A quartz rod, 3 mm thick and 73.5 mm long, leads a plasma's glow to a light sensor. Its front tip is a 45° mirror that must keep facing the plasma. This part holds the rod. Distances run back from the front of an aluminium block.

- The rod starts 34.5 mm in front of the block and ends at 39 mm. The sensor starts at 40 mm.
- The block is 16 mm thick, with a 5.1 mm hole. At its rear the hole widens into a pocket 2 mm deep and 11.2 mm across, with one flat 3.05 mm from the hole's axis.
- A sheet wall with a 6 mm hole then closes the pocket and must lie flat.
- A circuit board with a 6 mm notch is fitted round the part later, at 29 to 31 mm.
- At up to 55 °C it carries only the rod.
- Yearly need: 300.

Bare quartz would be easy to chip while the circuit board goes in around it. The ferrule is therefore a tube 39 mm long that covers the rod from the block's front to its rear end, 1 mm short of the sensor. It is turned from 6061 aluminium, and the flat on its collar is milled.

The 3.1 mm bore leaves 0.05 mm round the rod for glue. Outside, 5 mm slides into the block's hole and passes the wall and the notch with 0.5 mm to spare.

A 9 mm collar sits in the pocket, and the sheet wall traps it there without a screw. It ends 0.05 mm below the block's rear face, so the wall lies on the block and not on the collar.

The collar's flat, 3 mm from the axis, sets the mirror's direction. A gap of at most 0.1 mm at 3.35 mm from its middle lets the mirror turn by under 2°.

The model, in OpenSCAD:

```openscad
// Guide ferrule.

$fn = 96;

BLOCK_Y = 75;  // front of the block on the machine's own scale, as is LIGHT_Y; the model's z = 0 lies at this front
BLOCK_T = 16;
EDGE = 0.4;
LIGHT_D = 3;
LIGHT_Y = 40.5;
LIGHT_L = 73.5;  // the rod's length, back from its front tip at LIGHT_Y
FERRULE_D = 5;
FERRULE_BORE = LIGHT_D + 0.1;
FERRULE_L = LIGHT_Y + LIGHT_L - BLOCK_Y;  // the rod is glued in flush with its rear end
KEY_D = 9;
KEY_T = 2;
KEY_FLAT = 3;  // from the axis to the collar's flat, which looks away from the plasma
KEY_PLAY = 0.05;
eps = 0.01;

r = FERRULE_D / 2;
bore = FERRULE_BORE / 2;
collar = KEY_D / 2;

module ferrule() {
    difference() {
        rotate_extrude()
            polygon([
                [bore, 0],
                [r - EDGE, 0],
                [r, EDGE],
                [r, BLOCK_T - KEY_T],
                [collar, BLOCK_T - KEY_T],
                [collar, BLOCK_T - KEY_PLAY],
                [r, BLOCK_T - KEY_PLAY],
                [r, FERRULE_L - EDGE],
                [r - EDGE, FERRULE_L],
                [bore, FERRULE_L]
            ]);
        translate([KEY_FLAT, -collar, BLOCK_T - KEY_T - eps])
            cube([collar, KEY_D, KEY_T + 2 * eps]);
    }
}

ferrule();
```
